Thirty decks a year need a top that survives spilled media and ethanol. In mm: x from the deck's middle, y back from its front, z from the bench.

Below is a plate 548 wide, y 3.5 to 447.5, top at z 92.5, with a rib under its rear edge that reaches y 449.5. Both are already fitted. Side plates stand at x ±275, each with a 1.5 sponge strip to squeeze by a third. Close the front along their edge: upright at y 0 from z 94 to 42, then sloping toward y 33, z 21.

M5 fixings and pins pass at:
- y 14: x -251, -17, 122, 265
- x ±265: y 106, 391
- x -176: y 141, 190
- y 130: x -140, -108
- y 92.5: x 11.5, 83.5, 148.5, 220.5
- y 219.5: x -10, 127
- y 146.5: x 105, 242
- y 183: x -134.5, -44.5
- (257, 121), (253, 210)

M3: (±265, 437). Rear M12 fittings: x 60 and 110, z 54. Keep clear the bin (x -217 to -31, y to 118) and the cables (x over 267, y 408 to 433).

Spills and ethanol call for stainless, and one sheet leaves no seam on top. I take 1.5 mm 304, laser-cut, bent three times and brushed. The back drops to z 23 behind the rib. The front drops to z 42, then turns under along the side plates' slope and ends at y 30.

Since it wraps plate and rib at both ends, it slides on from the side. A width of 548 leaves 1 mm at each side plate, which squeezes the 1.5 strip by a third.

Holes are 5.5 for M5, 3.4 for the two M3 and 12.3 for the rear fittings. The bin's notch is 2 mm larger than the bin at its sides and back, and cuts through the front too. Cut edges are broken by 0.3 because hands meet them; the screw holes stay as cut.

The model, in build123d:

```python
"""Deck skin."""

from build123d import *

UP, DOWN, LEFT, RIGHT, FRONT, BACK = (Vector(v) for v in ((0, 0, 1), (0, 0, -1), (-1, 0, 0), (1, 0, 0), (0, -1, 0), (0, 1, 0)))
HANGING = (Align.CENTER, Align.CENTER, Align.MAX)


def pair(half):
    return (-half, half)


def lift(spots, z):
    return [(x, y, z) for x, y in spots]


CLEAR = {2: 2.4, 3: 3.4, 4: 4.5, 5: 5.5, 6: 6.6}
SHEET, BEND_R = 1.5, 1.5
EDGE_BREAK = 0.3  # cut edges that a hand meets are broken so much; where a chamfer mill or the tumbler does it they are drawn square
HALF, DECK_Z, DECK_DEPTH = 275, 94, 451
FASCIA_Z, CHIN_Y, BASE_Z = 42, 33, 21
PLATE_T = 8
PLATE_Z = DECK_Z - SHEET
UNDER_Z = PLATE_Z - PLATE_T
DECK_HALF = HALF - 1
RIB_H = 60
RIB_Z = UNDER_Z - RIB_H
FOOT_BLOCK_T = 20
FOOT_X = HALF - FOOT_BLOCK_T / 2
FOOT_BLOCKS = {"front": ((35, 115), (45, 65), 99, 106), "rear": ((347, 402), (357, 377), 391, 391)}  # ends, side screws, foot, deck screw
DECK_SCREWS = [(x, 14) for x in (-251, -17, 122, FOOT_X)]
BLOCK_SCREWS = [(x, block[3]) for block in FOOT_BLOCKS.values() for x in pair(FOOT_X)]
EDGE_SCREWS = [(x, 437) for x in pair(FOOT_X)]
LOOM_X = 267
LOOM_Y = (408, 433)
PANEL_X = (60, 110)
PANEL_Z = 54
PANEL_D = 12
PANEL_PLAY = 0.3
COLUMN_X = [184.5 - 137 * k for k in range(3)]
ROW_Y = (92.5, 183)
HOLDER_PINS, RACK_PINS, STAND_PINS = [(-36, 0), (36, 0)], [(-57.5, 36.5), (57.5, -36.5)], [(-45, 0), (45, 0)]
STOP_PINS = [(257, 121), (253, 210)]
BIN_X = -124
BIN_W = 186
BIN_Y = (-10, 118)
BIN_GAP = 2
HANGER_PINS = [(x, 130) for x in pair(16)]
POST_AT = (-156, 126)
POST_SCREWS = [(-20, 15), (-20, 64)]


def seats(mouths, way, datum=(0, 0, 0)):
    """A location at each point, with its z toward way."""
    return [Location(Plane(origin=Vector(datum) + Vector(mouth), z_dir=way)) for mouth in mouths]


def slab(x, y, z, mode=Mode.ADD):
    """A box between three pairs of limits."""
    with Locations((min(x), min(y), min(z))):
        Box(*(abs(b - a) for a, b in (x, y, z)), align=Align.MIN, mode=mode)


def hole(mouths, way, d, depth, lead_in=0):
    """Holes in a face that looks toward way."""
    with Locations(*seats(mouths, way)):
        Cylinder(d / 2, depth, align=HANGING, mode=Mode.SUBTRACT)
        if lead_in:
            Cone(d / 2, d / 2 + lead_in, lead_in, align=HANGING, mode=Mode.SUBTRACT)


def outline(corners, radii=0):
    """A polygon with one corner radius, or one for each corner."""
    radii = radii if isinstance(radii, list) else [radii] * len(corners)
    with BuildSketch() as sketch:
        add(Face(Wire.make_polygon(corners)))
        for corner, radius in zip(corners, radii):
            if radius:
                fillet(sketch.vertices().sort_by_distance(corner)[0], radius)
    return sketch.sketch


def folded(path, thickness=SHEET, radii=BEND_R):
    """The section of a bent sheet: path follows one face, the metal lies to its left, and radii are inside radii."""
    path = [Vector(p) for p in path]
    radii = radii if isinstance(radii, list) else [radii] * (len(path) - 2)
    normals = [UP.cross(b - a).normalized() for a, b in zip(path, path[1:])]
    other = [p + (m + n) * thickness / (1 + m.dot(n)) for p, m, n in zip(path, normals[:1] + normals, normals + normals[-1:])]
    outer = [m.cross(n).Z > 0 for m, n in zip(normals, normals[1:])]
    near = [0, *(r + thickness * side for r, side in zip(radii, outer)), 0]
    far = [0, *(r + thickness * (not side) for r, side in zip(radii, outer)), 0]
    return outline(path + other[::-1], near + far[::-1])


def break_edges(sheet, size, relief=0):
    """Breaks a panel's cut edges on both sides, but for its screw holes and the floor of a bend's relief; without a size it stays as the laser leaves it."""
    if size:
        normals = {}
        for face in sheet.faces():
            for edge in face.edges():
                normals.setdefault(edge, []).append(face.normal_at(edge @ 0.5))
        sharp = [edge for edge, ways in normals.items() if ways[0].dot(ways[-1]) < 0.5 and not edge.is_closed]
        chamfer([edge for edge in sharp if round(edge.length, 2) not in (SHEET, relief)], size)


def along_x(section, span, mode=Mode.ADD):
    """Extrudes a (y, z) sketch between two x."""
    extrude(Plane.YZ.offset(span[0]) * section, span[1] - span[0], dir=RIGHT, mode=mode)


def moved(spots, by):
    return [(x + by[0], y + by[1]) for x, y in spots]


HOLDERS_AT = [(x, ROW_Y[0]) for x in COLUMN_X[:2]]
RACK_15_AT, RACK_50_AT, STAND_AT = ((x, ROW_Y[1]) for x in COLUMN_X)
DECK_PINS = [pin for at, pins in [*((at, HOLDER_PINS) for at in HOLDERS_AT), (RACK_15_AT, RACK_PINS), (RACK_50_AT, RACK_PINS), (STAND_AT, STAND_PINS)] for pin in moved(pins, at)] + STOP_PINS
BIN_PINS = moved(HANGER_PINS, (BIN_X, 0))
BIN_NOTCH = [BIN_X + side for side in pair(BIN_W / 2 + BIN_GAP)]
FLOOR_Z = RIB_Z - SHEET


def deck_notches():
    """Room for the bin and the cables."""
    slab(BIN_NOTCH, (BIN_Y[0], BIN_Y[1] + BIN_GAP), (0, DECK_Z), Mode.SUBTRACT)
    slab((LOOM_X, HALF), LOOM_Y, (0, DECK_Z), Mode.SUBTRACT)


edge = EDGE_BREAK

chin = (CHIN_Y - 3, FASCIA_Z - (FASCIA_Z - BASE_Z) * (CHIN_Y - 3) / CHIN_Y)
with BuildPart() as skin:
    along_x(folded([(DECK_DEPTH, FLOOR_Z), (DECK_DEPTH, DECK_Z), (0, DECK_Z), (0, FASCIA_Z), chin]), pair(DECK_HALF))
    deck_notches()
    hole(lift(DECK_SCREWS + BLOCK_SCREWS + DECK_PINS + BIN_PINS + moved(POST_SCREWS, POST_AT), DECK_Z), UP, CLEAR[5], SHEET)
    hole(lift(EDGE_SCREWS, DECK_Z), UP, CLEAR[3], SHEET)
    hole([(x, DECK_DEPTH, PANEL_Z) for x in PANEL_X], BACK, PANEL_D + PANEL_PLAY, SHEET)
    break_edges(skin, edge)

result = skin.part
```
